- Purpose: keep a stack of 30 mm lenses pressed against its seat in a microscope adapter.
- The lens cell has an internal thread M31 × 0.5, open at the lower end.
- The lowest lens has a convex face of 90 mm radius. Its clear diameter is 28 mm, which must stay open.
- Another threaded part follows in the same thread and leaves 3.6 mm of height below the lens's bearing edge.
- Load: light hand tightening only, since glass is behind it; it is then secured with lacquer.
- It must be turned from the open end, deep inside the thread.
- Stray light near the beam must not be reflected.
- 400 a year, at 10 to 40 °C.

With 3.6 mm of height available I make the ring 3 mm high. After a 0.5 mm lead chamfer, 2.5 mm of thread remains, or five turns, which is plenty for a light press on glass.

The bore is 28 mm, so the ring cuts nothing from the beam and still touches the lens just outside its clear area. A 0.2 mm bevel there keeps a sharp edge off the glass. Between bore and thread crest the wall is only 1.5 mm, too thin for spanner holes. Instead a slot 1.6 mm wide and 1 mm deep is milled straight across the outer face. It leaves two notches for a lens spanner and 2 mm of ring beneath them.

Brass C360 cuts a clean fine thread and runs easily in the brass cell. The ring is turned, slotted and blackened.

The part in OpenSCAD (millimetres):

```openscad
// Retaining ring.

$fn = 192;

LEAD = 0.5;  // lead-in chamfers
FINE = 31;
APERTURE = 28;
BEVEL = 0.2;
RING_H = 3;
SLOT_W = 1.6;
SLOT_DEPTH = 1;
eps = 0.01;

module ring() {
    rotate_extrude()
        polygon([
            [APERTURE / 2, 0],
            [FINE / 2, 0],
            [FINE / 2, RING_H - LEAD],
            [FINE / 2 - LEAD, RING_H],
            [APERTURE / 2 + BEVEL, RING_H],
            [APERTURE / 2, RING_H - BEVEL]
        ]);
}

difference() {
    ring();
    translate([-FINE, -SLOT_W / 2, -eps])
        cube([2 * FINE, SLOT_W, SLOT_DEPTH + eps]);
}
```
